We need a thrust ring for the hip and ankle joints of a small teaching robot, 2,000 a year. Each leg hangs on a servo horn alone. The ring limits how far a sideways push can tilt the leg.

Taking the leg's inner face as datum, the facing servo cover is 2.9 mm away. The horn's hub, 7.9 mm across, sticks out 2.4 mm from the leg towards it. The hub is thin nylon around a toothed spline and must go on and off by hand, so nothing may squeeze it. The cover has a central opening 13.6 mm across at its surface. Two screw heads, 4.2 mm across and 1.8 mm high, stand on the leg with their centres 10.5 mm from the axis.

The joint turns up to 90° either way at 300°/s, dry, against anodised aluminium. Lying on its side, the robot puts about 4 N on a ring, and a fall puts on more. About 0.5 mm of end play is right.

Dry rubbing on anodised aluminium points to acetal, which slides without grease and turns cleanly. A plain ring can be finished from rod in one chucking.

The outside diameter has a narrow window. It must exceed the 13.6 mm opening to land on the cover, and stay under 16.8 mm to miss the screw heads. At 16 mm it clears the heads by 0.4 mm and, inside its chamfer, bears on a band from 13.6 to 15.4 mm.

Thickness is 2.4 mm, the length of hub that stands out, which leaves 0.5 mm of end play in the 2.9 mm gap. The bore is 8.1 mm on a 7.9 mm hub. That slip fit keeps the ring centred and leaves the spline inside at its size. Outer edges are chamfered 0.3 mm, and the bore has the same lead-in at the end that meets the hub.

The model, in CadQuery:

```python
"""Collar. Thrust ring, shut in between servo cover and leg. It slips over the horn's hub, and so leaves the spline inside at its size.

z = 0 is the face towards the cover. The other face, z = COLLAR_T, lies on the leg, and the bore's lead-in is at that end.
"""

import cadquery as cq

COLLAR_D, COLLAR_T = 16, 2.4
COLLAR_BORE = 8.1  # a slip fit on the hub
LEAD_IN = 0.3

collar = (
    cq.Workplane("XY")
    .circle(COLLAR_D / 2)
    .extrude(COLLAR_T)
    .edges("%CIRCLE")
    .chamfer(LEAD_IN)
    .faces(">Z")
    .workplane()
    .hole(COLLAR_BORE)
    .faces(">Z")
    .edges(cq.selectors.RadiusNthSelector(0))
    .chamfer(LEAD_IN)
)

result = collar
```
